- Carries the flat end of a guide rod in a plastic end wall of a small linear drive. The rods also prop the two walls apart.
- Datum: the rod's end face, on its axis.
- Rod: hardened, 3 mm across, its ends chamfered 0.2 mm, pushing with 290 N at the peak.
- Wall: its seat is bored to suit this part. The plastic should see no more than 20 MPa. At the shallower wall, the rod's end lies 1.5 mm inside the face, with 3.5 mm of wall behind it.
- A floating carriage stands 1 mm off that wall's face.
- A return spring 3 mm across runs parallel to the rod, 4.1 mm above its axis.
- Dry room air; the rod carries a trace of oil.
- 80 a year.

Bare, the rod's end has 5.3 mm² inside its chamfer and would press the plastic with 290 / 5.3 = 55 MPa, nearly three times what is allowed. The part has to widen that face.

The spring's edge is 2.6 mm from the rod's axis, so I stop at 4.95 mm diameter. Less the 0.1 mm edge breaks, the flat end measures 17.7 mm² and presses with 16 MPa.

A 1 mm floor carries the load outward, and a 2 mm deep socket of 3.05 mm keeps the rod centred. With 1.5 mm of that depth inside the wall, the rim stands out 0.5 mm and clears the carriage by as much again. A 0.2 mm chamfer leads the rod in.

It is a round piece with one blind bore, so I turn it from bar in 303 stainless, which cuts freely and does not rust in a seat nobody opens.

The model, in FreeCAD:

```python
"""Rod cup. Its flat end on the wall is z = 0; the rod's end face, the brief's datum, is at z = 1, and the rod runs toward +z."""

import FreeCAD as App
import Part
from FreeCAD import Vector

BUSH_LEAD = 0.2
RUNNING_PLAY = 0.05
ROD_D = 3
CUP_D, CUP_L, CUP_FLOOR, CUP_EDGE = 5, 3, 1, 0.1  # the flat end spreads the rod's 290 N to 16 MPa on the plastic


def turned(profile):
    """A solid of revolution about z from (radius, z) corners."""
    points = [Vector(x, 0, z) for x, z in profile]
    face = Part.Face(Part.makePolygon(points + points[:1]))
    return face.revolve(Vector(0, 0, 0), Vector(0, 0, 1), 360)


r, bore = (CUP_D - RUNNING_PLAY) / 2, (ROD_D + RUNNING_PLAY) / 2

result = turned([(0, 0), (r - CUP_EDGE, 0), (r, CUP_EDGE), (r, CUP_L - CUP_EDGE), (r - CUP_EDGE, CUP_L),
                 (bore + BUSH_LEAD, CUP_L), (bore, CUP_L - BUSH_LEAD), (bore, CUP_FLOOR), (0, CUP_FLOOR)])
Part.show(result)
```
